A robot is lifted by fork truck through two box tubes, one on each side of its column. This part carries one tube. Positions are from the middle of the column's lug, level with its threads; out is away from the column.
- Lug: cast iron, 120 mm wide and 66 high. It ends 20 mm out; its milled side faces end 26 mm in, where the casting steps out by 3 mm.
- Each side face of the lug has two M12 threads, 22 deep, one 18 above and one 18 below the middle.
- Tube: 200 wide, its underside 57 up and its middle 212 out. Four M10 screws pass through it, 48 apart along the fork and 112 apart outward.
- Load: a little over half the robot, 3.9 kN, at the tube's middle.
- It stays on the robot and shows. 2,000 a year.

The lug is threaded on its two sides and the tube wants a flat seat above, so I bend a channel that sits over the lug: S235, 8 mm thick, laser-cut, bent twice with 12 mm inside radius, powder-coated. It is 121 ± 0.5 mm wide inside, measured over the coat. The lug's own 120 mm would leave nothing for the bends, which scatter by about 0.5 mm, or for the coat, about 0.1 mm a side, so many would not go on. At 121 the tightest still has 0.5 mm to spare, and on the widest the M12 screws draw each leg in by 0.75 mm.

The legs are 94 deep at the lug and are cut back to 44 under the tube, which still gives the press brake's die enough to hold. Where the shallow part begins, 104 mm from the load, the moment is 3,900 x 0.104 = 405 N m, and the lower edges see about 52 MPa.

The screws work harder. 3,900 x 0.212 = 827 N m over two pairs, 36 mm apart, is 11.5 kN a screw. Friction holds about 8, so the bracket may settle in its 13.5 mm holes until the shanks bear. They then carry 137 MPa of shear, which strong M12 screws stand.

The part in CadQuery (millimetres):

```python
"""Slot bracket, drawn where it stands on the robot: x runs along the fork, y out and z up. The brief's datum is at (0, 264, 611)."""

import cadquery as cq

CLEAR = {3: 3.4, 4: 4.5, 5: 5.5, 6: 6.6, 8: 9, 10: 11, 12: 13.5, 16: 18, 20: 22}
LUG_HALF = 60
LUG_Z = (578, 644)
LUG_TAPS = [(0, -18), (0, 18)]  # M12, about the middle of the lug
SLOT_TUBE, SLOT_AT = (240, 200, 90, 5, 10), (9, 476, 713)  # length, width, height, wall, corner; its middle on the column
SLOT_BOTTOM = SLOT_AT[2] - SLOT_TUBE[2] / 2
SLOT_BRACKET_PLAY = 0.5  # between the lug and each leg, measured over the coat; the screws draw it shut
SLOT_BRACKET_T, SLOT_BRACKET_R = 8, 12  # thickness, inside radius
SLOT_BRACKET_Y = (244, 556)
SLOT_SPOTS = [(x, y) for x in (-24, 24) for y in (-56, 56)]


def block(half, top, r):
    """A block as long as the bracket, its two upper edges rounded."""
    return (
        cq.Workplane("XY", origin=(0, y0, foot))
        .box(2 * half, y1 - y0, top - foot, centered=(True, False, False))
        .edges("|Y and >Z")
        .fillet(r)
    )


y0, y1 = SLOT_BRACKET_Y
foot = LUG_Z[0] - 4
inside = LUG_HALF + SLOT_BRACKET_PLAY

# bent sheet
bracket = block(inside + SLOT_BRACKET_T, SLOT_BOTTOM, SLOT_BRACKET_R + SLOT_BRACKET_T).cut(
    block(inside, SLOT_BOTTOM - SLOT_BRACKET_T, SLOT_BRACKET_R)
)

# the legs stay deep enough for the brake's die
bracket = bracket.cut(
    cq.Workplane("YZ")
    .polyline([(330, foot), (y1, foot), (y1, SLOT_BOTTOM - 44), (372, SLOT_BOTTOM - 44)])
    .close()
    .extrude(100, both=True)
)

# clearance holes for the lug's screws, through both legs
bracket = bracket.cut(
    cq.Workplane("YZ", origin=(0, 264, sum(LUG_Z) / 2))
    .pushPoints(LUG_TAPS)
    .circle(CLEAR[12] / 2)
    .extrude(100, both=True)
)

# clearance holes for the slot tube's screws
bracket = bracket.cut(
    cq.Workplane("XY", origin=(0, SLOT_AT[1], SLOT_BOTTOM - SLOT_BRACKET_T - 1))
    .pushPoints(SLOT_SPOTS)
    .circle(CLEAR[10] / 2)
    .extrude(SLOT_BRACKET_T + 2)
)

result = bracket
```
